- A carbon-fibre rotor lid is drawn down by a central screw, and lifted by it when undone. This part is the screw's bearing in the lid, which is compression moulded round it.
- Heights are from the lid's underside, on the axis. The lid's floor is 12 mm thick there, flat out to 32 mm radius below and 39 mm above.
- Screw: stainless 316, 17.9 mm across, put in from above. Its O-ring, 1.5 mm cord in a 15.5 mm groove, must seal at +6 mm while it turns.
- PEEK thrust washer, 28 mm outside and 18.5 mm inside: underside at +13 mm.
- Circlip on the screw, 23 mm outside: top at -1.3 mm.
- If a bottle bursts, liquid pushes the lid up against the washer with an estimated 20 kN. Closing takes at most 5 N m.
- Wiped with 70% ethanol; steam at 121 °C.
- 800 a year.

A plain 30 mm sleeve would hang on its bond alone: 20,000 / (π × 30 × 12) = 18 MPa. So the bush is a spool, and the lid's composite fills its waist.

- **Upper flange, 40 mm:** holds the lid down. It presses on the composite with 20,000 / 550 mm² = 36 MPa. Its 4 mm root sees 20,000 / (π × 30 × 4) = 53 MPa in shear, where 6061-T6 yields at about 160. Bending is worse: the load lies about 2.5 mm out from the root, so a 3 mm flange would see 20,000 × 2.5 / (π × 30 × 3² / 6) = 354 MPa, where the alloy yields at about 275. At 4 mm that falls to 199 MPa; the flange's bending is still to be tested.
- **Lower flange, 60 mm:** lifts the lid when the circlip pushes up.
- **No flats against turning:** 5 N m puts only about 0.5 MPa on the waist's bond, so every face can be turned from bar.
- **Bore, 18.05 mm:** leaves the screw 0.15 mm of play and squeezes the O-ring by 15%. The mouth opens to 19.25 mm, wider than the 18.5 mm ring, so the edge can't cut it.
- **Material:** hard anodised aluminium gives screw and seal a hard surface to run in. Stainless steel could gall on the stainless screw.

The part in CadQuery (millimetres):

```python
"""Lid bush. Z = 0 is its lower end, 1 mm below the lid's underside."""

import cadquery as cq

POST_BORE = 18
BUSH_D, BUSH_FLANGE, BUSH_TOP_FLANGE = 60, 3, 4  # the upper flange holds the lid down if a bottle bursts
BUSH_TOP_D, BUSH_WAIST_D, BUSH_H, BUSH_BORE = 40, 30, 14, POST_BORE + 0.05

BUSH_OUTSIDE = [(BUSH_D / 2 - 0.5, 0), (BUSH_D / 2, 0.5), (BUSH_D / 2, BUSH_FLANGE), (BUSH_WAIST_D / 2, BUSH_FLANGE), (BUSH_WAIST_D / 2, BUSH_H - BUSH_TOP_FLANGE),
                (BUSH_TOP_D / 2, BUSH_H - BUSH_TOP_FLANGE), (BUSH_TOP_D / 2, BUSH_H - 0.5), (BUSH_TOP_D / 2 - 0.5, BUSH_H)]
BUSH_MOUTH = [(BUSH_BORE / 2 + 0.6, BUSH_H), (BUSH_BORE / 2, BUSH_H - 1.5)]

bush = (
    cq.Workplane("XZ")
    .polyline([*BUSH_OUTSIDE, *BUSH_MOUTH, (BUSH_BORE / 2, 0)])
    .close()
    .revolve(360, (0, 0), (0, 1))
)

result = bush
```
